- Joins a fuse holder's tube to the trunnion it swings on. The joint must fold 51 degrees when the fuse melts.
- Datum: axis and lower end of the tube, 25.4 mm outside, standing upright; "inward" is towards the trunnion.
- Joint pin: 6 mm, 28 mm inward and 29 mm up, through a trunnion eye 14 mm wide.
- The unfolded joint stops on a flat trunnion face 30 mm inward, 11 to 17 mm up. Below this the trunnion is hollow, 20 mm wide.
- A flipper turns on a pin 43 mm inward and 8 mm down. Its two fingers, 19 mm over both, stand 32 to 34 mm inward near the tube's end and keep the joint from folding. The fuse link holds the flipper and must feel little force.
- A 110 N thrust down the holder passes 12 mm from the joint pin.
- On overswing, a straight steel edge strikes the outer side 28 to 38 mm up, with an estimated 1.4 kN.
- Outdoors; 20,000 yearly.

The thrust always tries to fold the joint, and this part decides how much of that reaches the link. A catch reaches down to the flipper's fingers, about 27 mm from the joint pin in leverage, so it pushes with 110 × 12 / 27 = 49 N. Its face stands at 74 degrees, which sends this push only 4.5 mm past the flipper's pin. An upright face would push further from the pin and load the link more. The 4.5 mm that remain still turn the flipper when the link lets go.

The catch is 19 mm wide, to cover both fingers and clear the 20 mm hollow. A flat shoulder above it stops on the trunnion.

Two ears, 14.6 mm apart, hold the joint pin either side of the 14 mm eye. The pin is pressed into a 6 mm hole drilled after casting.

On the outer side a nose 12 mm wide takes the overswing blow. A straight edge would meet the round body at a single point.

The tube is cemented in a 25.6 mm bore and cross-pinned. Aluminium bronze, investment cast, gives all these shapes in one piece that does not rust.

The model, in CadQuery:

```python
"""Bottom ferrule, drawn from the flipper's pin: x runs inward, z up, and the tube's lower end is centred on x = -43, z = 8."""

import cadquery as cq
from math import cos, radians, sin, sqrt


def step(start, length, angle):
    """The point that lies a length from start, at an angle from +x."""
    return start[0] + length * cos(radians(angle)), start[1] + length * sin(radians(angle))


CAST_EDGE = 0.8
PIN_SEAT = 6
SPRING_PIN_D = 3
SPRING_PIN_L = 24
TUBE_X = -43
TUBE_D = 25.4
BOND = 0.1
FERRULE_D, CROSS_PIN_X, PIN_BOSS_D = 32, 12.5, 9
LOW_FERRULE_Z, LOW_FERRULE_L, LOW_PIN_Z = 14, 32, 35
TOGGLE, EAR_R, FORK_W, FORK_GAP = (-15, 37), 7.5, 24, 14.6
EAR_BOSS_D = 12
EAR_W = 26
FORK_ROOT = TUBE_X + FERRULE_D / 2
STOP_X = -13  # the toggle's stop face
LATCH_AT, LATCH_ANGLE = (-10.5, 5.8), 74  # the tooth's tip; its face pushes 4.5 off the flipper pin, so it spares the link yet frees itself dry
CATCH = [(FORK_ROOT, 16), (-15, 16, 2), (*step(LATCH_AT, 6.5, LATCH_ANGLE), 1), LATCH_AT, (-6.3, LATCH_AT[1], 1), (-4, 10, 2), (-4, 16, 2), (-6, 18, 1),
         (STOP_X, 18), (STOP_X, 25), (-18.5, 25, 1), (-18.5, 22, 1), (FORK_ROOT, 22)]
NOSE, NOSE_W = [(-56, 36), (-58, 36), (-62.5, 46, 1.5), (-56, 46)], 12  # lands on the straight steel edge when the holder overswings
FLIPPER_W = 19


def outline(points):
    """A face through the points, rounded where a point has a radius."""
    face = cq.Sketch().polygon([p[:2] for p in points + points[:1]])
    for x, y, *radius in points:
        if radius:
            corner = cq.selectors.NearestToPointSelector((x, y, 0))
            face = face.vertices(corner).fillet(radius[0]).reset()
    return face


def blend(body, radius, *points):
    """Rounds the edges that lie nearest to the points."""
    edges = [body.edges(cq.selectors.NearestToPointSelector(point)).val() for point in points]
    return body.newObject(edges).fillet(radius)


def cross_rod(x, z, diameter, length):
    """A cylinder along y, centred on the part's middle plane."""
    return cq.Workplane("XZ", origin=(x, 0, z)).circle(diameter / 2).extrude(length / 2, both=True)


machined = True

ears = (
    cq.Workplane("XZ")
    .center((FORK_ROOT + TOGGLE[0]) / 2, TOGGLE[1])
    .slot2D(TOGGLE[0] - FORK_ROOT + 2 * EAR_R, 2 * EAR_R)
    .extrude(FORK_W / 2, both=True)
    .cut(cq.Workplane("XY").box(4 * FERRULE_D, FORK_GAP, 4 * FERRULE_D))
)

flank_x = sqrt((FERRULE_D / 2) ** 2 - (FORK_W / 2) ** 2)
ferrule = (
    cq.Workplane("XY", origin=(TUBE_X, 0, LOW_FERRULE_Z))
    .moveTo(FERRULE_D / 2, -FORK_W / 2)
    .lineTo(FERRULE_D / 2, FORK_W / 2)
    .lineTo(flank_x, FORK_W / 2)
    .threePointArc((-FERRULE_D / 2, 0), (flank_x, -FORK_W / 2))
    .close()
    .extrude(LOW_FERRULE_L)
    .union(ears)
    .edges("<Z or >Z")
    .fillet(CAST_EDGE)
)

catch = cq.Workplane("XZ").placeSketch(outline(CATCH)).extrude(FLIPPER_W / 2, both=True)
ferrule = blend(
    ferrule.union(catch),
    CAST_EDGE,
    (FORK_ROOT, 0, CATCH[0][1]),
    (FORK_ROOT, 0, CATCH[-1][1]),
    (FORK_ROOT, FORK_GAP / 2, TOGGLE[1]),
    (FORK_ROOT, -FORK_GAP / 2, TOGGLE[1]),
)

ear_boss = (
    cq.Workplane("XZ", origin=(TOGGLE[0], -FORK_W / 2, TOGGLE[1]))
    .circle(EAR_BOSS_D / 2)
    .extrude((EAR_W - FORK_W) / 2)
)
ferrule = ferrule.union(ear_boss).union(ear_boss.mirror("XZ"))

nose = cq.Workplane("XZ").placeSketch(outline(NOSE)).extrude(NOSE_W / 2, both=True)
ferrule = ferrule.union(nose)

ferrule = ferrule.union(cross_rod(TUBE_X - CROSS_PIN_X, LOW_PIN_Z, PIN_BOSS_D, SPRING_PIN_L))
if machined:
    ferrule = ferrule.cut(cross_rod(TUBE_X - CROSS_PIN_X, LOW_PIN_Z, SPRING_PIN_D, 2 * FERRULE_D))

bore = (
    cq.Workplane("XY", origin=(TUBE_X, 0, LOW_FERRULE_Z))
    .circle(TUBE_D / 2 + BOND)
    .extrude(LOW_FERRULE_L)
)
ferrule = ferrule.cut(bore)
if machined:
    ferrule = ferrule.cut(cross_rod(*TOGGLE, PIN_SEAT, 2 * FERRULE_D))

result = ferrule
```
